A mowing rover charges through two metal contact bars on its plastic deck. Each bar is held by two M5 screws in closed hexagon rivet nuts. This part backs up the nuts inside the double-skinned deck.

- The nuts sit 126 mm apart. Their bodies are 7 mm across flats and grip 5.5 to 8 mm in all. The deck's skin is 3.5 mm of soft polyethylene.
- The nuts must not spin when the screws are tightened to about 3 N m.
- Midway between them, a terminal 6.3 mm wide and its lead pass downwards.
- The part enters through an 18 x 150 mm slot in the lower skin, then moves sideways under the bar.
- Damp air, summer heat.
- 400 a year.

Polyethylene is too soft to hold a nut's hexagon, so metal has to take the torque. A 3 mm aluminium strip brings the grip to 6.5 mm, inside the nut's range.

Two hexagon holes, 7.1 mm across flats, take the nuts. Because one strip holds both, it can't turn: 3 N m on one screw is only 3 / 0.126 = 24 N at the other nut.

The strip is 140 x 14 mm, which passes the 18 x 150 mm slot and leaves about 3 mm of metal beside each hexagon. A 9 mm hole in the middle clears the terminal. Corners are rounded to 3 mm.

Laser cutting makes the hexagons and the outline in one step, with no tool to pay for. The sheet is 5052-H32, which stands damp without a coating.

CAD program (FreeCAD, mm):

```python
"""Bar strip."""

import math

import FreeCAD as App
import Part
from FreeCAD import Vector

NUT_ACROSS = 7
STRIP_W = 14
STRIP_T = 3
BAR_PITCH = 126
BAR_TAB_HOLE = 9
SIDES = (1, -1)


def hexagon(x, y, radius):
    """A hexagonal face, radius to a flat, with a corner on +x."""
    corner = radius / math.cos(math.radians(30))
    points = [
        Vector(x + corner * math.cos(math.radians(60 * i)), y + corner * math.sin(math.radians(60 * i)), 0)
        for i in range(6)
    ]
    return Part.Face(Part.makePolygon(points + points[:1]))


def oblong(x, y, radius, thickness):
    """A plate on z = 0 with rounded corners."""
    plate = Part.makeBox(x[1] - x[0], y[1] - y[0], thickness, Vector(x[0], y[0], 0))
    upright = [e for e in plate.Edges if e.BoundBox.ZLength > thickness / 2]
    return plate.makeFillet(radius, upright)


nuts = [end * BAR_PITCH / 2 for end in SIDES]
length = 0
holes = [(0, 0, BAR_TAB_HOLE)]

hexagons = [hexagon(x, 0, NUT_ACROSS / 2 + 0.05) for x in nuts]
reach = (length + STRIP_W) / 2

plate = oblong((min(nuts) - reach, max(nuts) + reach), (-STRIP_W / 2, STRIP_W / 2), 3, STRIP_T)
cutters = [Part.makeCylinder(d / 2, STRIP_T + 2, Vector(x, y, -1)) for x, y, d in holes]
cutters += [h.translated(Vector(0, 0, -1)).extrude(Vector(0, 0, STRIP_T + 2)) for h in hexagons]

result = plate.cut(cutters)
Part.show(result)
```
